Inside each robot joint a thin steel tube turns with the output flange and drives an encoder at its far end. Design the piece that fixes tube to flange. We need 3,600 a year.

Datum: floor of the flange's recess, which is 24.4 mm across and 4 mm deep.
- Past the floor, a 13 mm bore runs 10 mm. A rotating shaft end begins 6 mm beyond it.
- Six M2 threads, 5 mm deep, lie on an 18 mm circle in the floor. Pan heads, 1.6 mm high, must stay inside the recess.
- Tube: 10.005 mm outside, 8 mm bore, glued in.
- Four wires leave through a rubber sleeve, made for an 8 mm hole. Its 10 mm rim, 1 mm thick, must be held when the wires are tugged outward. A liner's 0.5 mm bead, 9.8 mm across, lies between rim and tube.

Torque is only encoder and bearing drag, but the tube must run true.

Drag is slight, so alignment and a good glue joint decide the shape. 6061 bar is turned in one go and drilled.

A 24 mm flange, 2 mm thick, lies on the recess floor. With 1.6 mm screw heads on it, 0.4 mm of the recess is left. Six 2.4 mm holes match the threads.

The hub is 12.98 mm across and fills the 13 mm bore for its full 10 mm, which keeps the tube square to the flange without nearing the shaft beyond.

Inside, the bore is 10.03 mm for the tube. At the outer end a lip 1 mm thick closes it to 8 mm. The sleeve's rim lies behind this lip, so a tug on the wires pulls it against metal. Rim, liner bead and lip take 2.5 mm of the 12 mm length, and the tube is glued over the remaining 9.5 mm.

The model, in FreeCAD:

```python
"""Tube collar. z = 0 is its outer face and z rises into the flange's bore; the recess floor lies at z = 2."""

import math

import FreeCAD as App
import Part
from FreeCAD import Vector

FIT = 0.04
CLEAR = {2: 2.4, 2.5: 2.9, 3: 3.4, 4: 4.5, 5: 5.5, 6: 6.6, 8: 9}
HUB_L = 12
TUBE_D = 10
TUBE_BORE = 8
COLLAR_D = 24
COLLAR_HUB = 13
COLLAR_T = 2
COLLAR_CIRCLE = 18
COLLAR_LIP = 1


def polar(r, angle):
    return r * math.cos(math.radians(angle)), r * math.sin(math.radians(angle))


def on_circle(r, angles):
    return [polar(r, a) for a in angles]


def evenly(count, first=0):
    return [first + 360 * k / count for k in range(count)]


def contour(*corners):
    """A turned contour as (diameter, z), z rising; a third value chamfers that corner. At the two ends a negative one opens a bore."""
    points = []
    for k, (d, z, *edge) in enumerate(corners):
        if not edge:
            points.append((d, z))
        elif k == 0:
            points += [(d - 2 * edge[0], z), (d, z + abs(edge[0]))]
        elif k == len(corners) - 1:
            points += [(d, z - abs(edge[0])), (d - 2 * edge[0], z)]
        else:
            for other in (corners[k - 1], corners[k + 1]):
                share = edge[0] / math.hypot((other[0] - d) / 2, other[1] - z)
                points.append((d + (other[0] - d) * share, z + (other[1] - z) * share))
    return points


def half_section(outside, inside):
    """The section to revolve, from an outer and an inner contour."""
    points = [Vector(d / 2, 0, z) for d, z in [*outside, *reversed(inside)]]
    return Part.Face(Part.makePolygon(points + points[:1]))


COLLAR_SPOTS = on_circle(COLLAR_CIRCLE / 2, evenly(6))
TUBE_COLLAR = (contour((COLLAR_D, 0, 0.3), (COLLAR_D, COLLAR_T, 0.3), (COLLAR_HUB - FIT / 2, COLLAR_T), (COLLAR_HUB - FIT / 2, HUB_L, 0.4)),
               contour((TUBE_BORE, 0, -0.3), (TUBE_BORE, COLLAR_LIP), (TUBE_D + 0.03, COLLAR_LIP), (TUBE_D + 0.03, HUB_L, -0.3)))

collar = half_section(*TUBE_COLLAR).revolve(Vector(0, 0, 0), Vector(0, 0, 1), 360)

# collar screws
collar = collar.cut([Part.makeCylinder(CLEAR[2] / 2, COLLAR_T, Vector(x, y, 0)) for x, y in COLLAR_SPOTS])

result = collar
Part.show(result)
```
